Two a year are needed of the housing in which the two halves of a rover's chassis rock against each other. From its first end face, a 50 mm shaft runs in 50 x 65 x 7 bearings at 2 to 9 mm and at 111 to 118 mm. At 60 mm the shaft carries a 12 mm cross pin, 75 mm long, which must be stopped after 20° each way, and at 30 mm a magnet ring, 55 mm across, is read by a 5 mm probe from outside. Against each end face, 120 mm apart, lies an 8 mm plate with a 70 mm bore and six M6 screws on an 80 mm circle. A bearing takes up to 4.1 kN and the stop 420 N m, with sand about.

Everything that matters here is round and on one axis, so the housing is turned from 7075-T6, then drilled and milled.

The bore between the bearings is 61 mm, which leaves shoulders for both outer rings. The seats are 64.98 mm, a light press. Most of the wall is 3 mm thick.

The stop sets the exception. 420 N m on two pin ends at a mean radius of 34 mm is 6.2 kN each. I thicken the wall to 7.5 mm over a 25 mm band. The pin reaches 7 mm into it, so the pressure is 6,200 / (12 x 7) = 74 MPa. That holds only if the pin beds along all of this length, so each window ends in round 12.2 mm seats, drilled along the pin's line at 20°. The windows go right through the wall and would let sand in, so once the pin is in place, 25 mm silicone tape must be wound round the band. The rims of the pin's ends, 37.5 mm out and 5.5 mm aside, reach a radius of 37.9 mm and pass only 0.1 mm below it. So the tape is laid over the windows without pull, and stretched only where it laps, on the solid wall between them.

The flanges are 92 mm across and 10 mm thick, tapped M6. Spigots of 69.96 mm, 3 mm long, centre the plates.

CAD program (build123d, mm):

```python
"""Pivot housing. The first end face lies at z = -82 and the second at z = 38; midway in its swing the cross pin lies along x."""

import math
from build123d import *

PIVOT_SWING = 20  # each way
PLAY = 0.02  # off the radius of a pilot
GRIP = 0.01  # on the radius of a seat that a ring or pin is pressed to
LEAD = 0.5  # lead-in chamfer
PIVOT_BEARING = (50, 65, 7)
JOINT_Y = 90
JOINT_R = 46
JOINT_PCD = 80
JOINT_PILOT = 35
JOINT_THREAD = 10
SADDLE_T = 8
HOUSING_Z = (-JOINT_Y + SADDLE_T, 38)
PIVOT_BEARINGS_Z = (-80, 29)
STOP_Z = -22
STOP_D = 12
STOP_WALL = (30.5, 38)
STOP_BAND = 25
STOP_SEAT, STOP_WINDOW = STOP_D + 0.2, (27, 15)  # each window ends in two round seats, drilled along the pin as it stands at the stop, so that the pin beds through the whole wall
PIVOT_WALL_R = 33.5
PIVOT_PROBE_Z = -52
PIVOT_SEAT = PIVOT_BEARING[1] / 2 - GRIP
PIVOT_SHOULDERS = (PIVOT_BEARINGS_Z[0] + PIVOT_BEARING[2], PIVOT_BEARINGS_Z[1])
PIVOT_HOUSING = [(PIVOT_SEAT, HOUSING_Z[0] - 3, LEAD), (JOINT_PILOT - PLAY, HOUSING_Z[0] - 3, LEAD), (JOINT_PILOT - PLAY, HOUSING_Z[0]), (JOINT_R, HOUSING_Z[0], LEAD), (JOINT_R, HOUSING_Z[0] + JOINT_THREAD, LEAD),
                 (PIVOT_WALL_R, HOUSING_Z[0] + JOINT_THREAD), (PIVOT_WALL_R, STOP_Z - STOP_BAND / 2), (STOP_WALL[1], STOP_Z - STOP_BAND / 2), (STOP_WALL[1], STOP_Z + STOP_BAND / 2), (PIVOT_WALL_R, STOP_Z + STOP_BAND / 2),
                 (PIVOT_WALL_R, HOUSING_Z[1] - JOINT_THREAD), (JOINT_R, HOUSING_Z[1] - JOINT_THREAD, LEAD), (JOINT_R, HOUSING_Z[1], LEAD), (JOINT_PILOT - PLAY, HOUSING_Z[1]), (JOINT_PILOT - PLAY, HOUSING_Z[1] + 3, LEAD),
                 (PIVOT_SEAT, HOUSING_Z[1] + 3, LEAD), (PIVOT_SEAT, PIVOT_SHOULDERS[1]), (STOP_WALL[0], PIVOT_SHOULDERS[1]), (STOP_WALL[0], PIVOT_SHOULDERS[0]), (PIVOT_SEAT, PIVOT_SHOULDERS[0])]
X = Vector(1, 0, 0)
UNDER = (Align.CENTER, Align.CENTER, Align.MAX)


def circle_of(pcd, count, start=0):
    """Points of a bolt circle."""
    return [(pcd / 2 * math.cos(a), pcd / 2 * math.sin(a)) for a in (math.radians(start + 360 * k / count) for k in range(count))]


def on_face(points, z, down=False):
    """Places on a face at height z that looks up, or down."""
    return [Location((x, y, z), (180 * down, 0, 0)) for x, y in points]


def facing(point, way):
    """A place whose z looks that way."""
    return Plane(point, z_dir=way).location


def corners(profile):
    """A turned profile of (r, z) or (r, z, chamfer), with its chamfers as points."""
    points = []
    for before, (r, z, *size), after in zip(profile[-1:] + profile, profile, profile[1:] + profile):
        ways = [Vector(p[0] - r, p[1] - z).normalized() * size[0] for p in (before, after)] if size else [Vector()]
        points += [(r + w.X, z + w.Y) for w in ways]
    return points


def half_section(profile):
    with BuildSketch(Plane.XZ) as sketch:
        with BuildLine():
            Polyline(*corners(profile), close=True)
        make_face()
    return sketch.sketch


def drill(places, d, depth):
    with Locations(*places):
        Cylinder(d / 2, depth, align=UNDER, mode=Mode.SUBTRACT)


JOINT_BOLTS = circle_of(JOINT_PCD, 6)
STOP_SEATS = [Rot(0, 0, end + s * PIVOT_SWING) * facing((STOP_WALL[1], s * (STOP_D - STOP_SEAT) / 2, STOP_Z), X) for end in (0, 180) for s in (-1, 1)]
STOP_SEAT_DEPTH, PIVOT_PORT = STOP_WALL[1] - STOP_WALL[0] + 1, facing((PIVOT_WALL_R, 0, PIVOT_PROBE_Z), X)


def stop_window():
    with BuildSketch(Plane.YZ) as sketch:
        with Locations((0, STOP_Z)):
            RectangleRounded(*STOP_WINDOW, 3.5)
    return sketch.sketch


with BuildPart() as housing:
    revolve(half_section(PIVOT_HOUSING), Axis.Z)
    drill(on_face(JOINT_BOLTS, HOUSING_Z[1]) + on_face(JOINT_BOLTS, HOUSING_Z[0], True), 6, JOINT_THREAD)
    drill(STOP_SEATS, STOP_SEAT, STOP_SEAT_DEPTH)
    extrude(stop_window(), amount=JOINT_R, both=True, mode=Mode.SUBTRACT)
    drill([PIVOT_PORT], 5, 5)

result = housing.part
```
